One turning ring is to lock a vacuum furnace's round door to its vessel. Measure from the seal plane and the vessel's axis.

Door and vessel each carry a flange 55 mm thick, one on either side of the seal plane. Each has 16 teeth, 136 mm wide, from radius 808 to 842. Wedges 12 mm thick lie on the front of the door's teeth, centred at radius 827. A turn of 11.25° takes the ring from free to locked.

Five rollers carry it from inside. Their treads lie 114 to 135 mm behind the seal and reach out to radius 852; flanges just behind them stop the ring from drifting back. Fixed brackets begin at radius 905.

Gas at 1.2 bar pushes the door with 229 kN, or 14.3 kN a tooth. Two air cylinders turn the ring through lugs on its outside. When the ring is locked, one lug stands at the top and one at the bottom. A crane lifts it into place with its axis level, turned 15° clockwise from locked as seen from the front. Build rate: 20 a year.

The ring is a channel that grips both flanges. Flanges and wedges stack to 55 + 55 + 12 = 122 mm; the channel is 122.25 mm wide, so the ring can turn but has little slack.

Sixteen slots run through both lips. At 160 mm they pass the 136 mm teeth with 12 mm on each side. Their flat floors lie at radius 848 and their corners stay inside 852, so they never break into the rollers' track, which is bored to 852 at the rear.

The outside radius is 890, 15 mm clear of the brackets. That leaves a 38 mm wall round the channel. A tooth's load acts 44 mm from the wall's middle: 14.3 kN × 44 / (342 × 38² / 6) gives about 8 MPa of bending.

P355 lets the lugs be welded on. A rolled ring is turned, and the slots are milled from both sides. Two M16 holes take eye bolts. They are tapped radially through the 38 mm wall, 5 mm behind the seal, in the plane of the ring's centre of gravity, at 75° and 135° counted from the right over the top with the ring locked. As the ring goes on, these lie 30° to either side of the top. Two holes in the front, 49° above and below the level of the axis and both on the right, could not lift the ring into place: the 500 kg ring would swing round by more than a quarter turn. It would also lean by over 12°, as they would stand 125 mm ahead of its centre of gravity. Each hole has a flat seat, 40 mm wide and 0.5 mm deep, since a bolt's collar would rock on the round wall. The slings must hang plumb from a spreader beam: each eye bolt then takes 250 kg at 30° to its axis, where an M16 one may bear 500 kg at up to 45°. Legs drawn to a single hook, 30° from plumb, would pull at 60°, which is not allowed. The bolts come out once the rollers carry the ring, for they stand out beyond radius 905, where the brackets begin.

The model, in CadQuery:

```python
"""Lock ring, as it stands when locked: the vessel's axis is Z, the seal plane z = 0, the front toward +Z and the top toward +Y."""

import cadquery as cq

BORE_R, SHELL_WALL, WATER_GAP, JACKET_WALL, DISH_SKIN = 750, 10, 14, 12, 6  # the vessel's bore and walls; here they only set SKIN_R, where the slots' cut starts
SHELL_R = BORE_R + SHELL_WALL
JACKET_R = SHELL_R + WATER_GAP
OUTER_R = JACKET_R + JACKET_WALL
SKIN_R = OUTER_R - DISH_SKIN
FLANGE_THICK = 55
TEETH = 16
TOOTH_FILLET = 10
RING_R, RING_BORE_R, RING_TOOTH_R, RING_SLOT_R, RING_SLOT = 890, 852, 815, 848, 160
RING_FRONT, RING_LIP, RING_BACK, RING_CHAMFER = 120, -105, -135, 4
RING_EYE_ANGLES, RING_EYE_Z, RING_EYE_THREAD = (75, 135), -5, 16  # for eye bolts, in the plane of the centre of gravity; 30° to either side of the top as the ring goes on
RING_EYE_SEAT = (40, 0.5)  # width and depth of the flat under an eye bolt's collar
WEDGE_THICK = 12
RING_CHANNEL = (-FLANGE_THICK - 0.2, FLANGE_THICK + WEDGE_THICK + 0.05)


def make_lock_ring():
    profile = [
        (RING_TOOTH_R, RING_FRONT),
        (RING_R - RING_CHAMFER, RING_FRONT),
        (RING_R, RING_FRONT - RING_CHAMFER),
        (RING_R, RING_BACK),
        (RING_BORE_R + 1, RING_BACK),
        (RING_BORE_R, RING_BACK + 1),  # the rollers' track
        (RING_BORE_R, RING_LIP),
        (RING_TOOTH_R, RING_LIP),
        (RING_TOOTH_R, RING_CHANNEL[0]),
        (RING_BORE_R, RING_CHANNEL[0]),
        (RING_BORE_R, RING_CHANNEL[1]),
        (RING_TOOTH_R, RING_CHANNEL[1]),
    ]
    part = cq.Workplane("XZ").polyline(profile).close().revolve(360, (0, 0), (0, 1))

    slot = (
        cq.Workplane("XY", origin=(SKIN_R, 0, RING_BACK))
        .box(RING_SLOT_R - SKIN_R, RING_SLOT, RING_FRONT - RING_BACK, centered=(False, True, False))
        .edges("|Z and >X")
        .fillet(TOOTH_FILLET)
    )
    for k in range(TEETH):
        part = part.cut(slot.rotate((0, 0, 0), (0, 0, 1), k * 360 / TEETH))

    d, depth = RING_EYE_SEAT
    seat = cq.Workplane("YZ", origin=(RING_R - depth, 0, RING_EYE_Z)).circle(d / 2).extrude(2 * depth)
    eye = (
        cq.Workplane("YZ", origin=(RING_TOOTH_R, 0, RING_EYE_Z))
        .circle(RING_EYE_THREAD / 2)
        .extrude(RING_R - RING_TOOTH_R)
        .union(seat)
    )
    for angle in RING_EYE_ANGLES:
        part = part.cut(eye.rotate((0, 0, 0), (0, 0, 1), angle))
    return part


result = make_lock_ring()
```
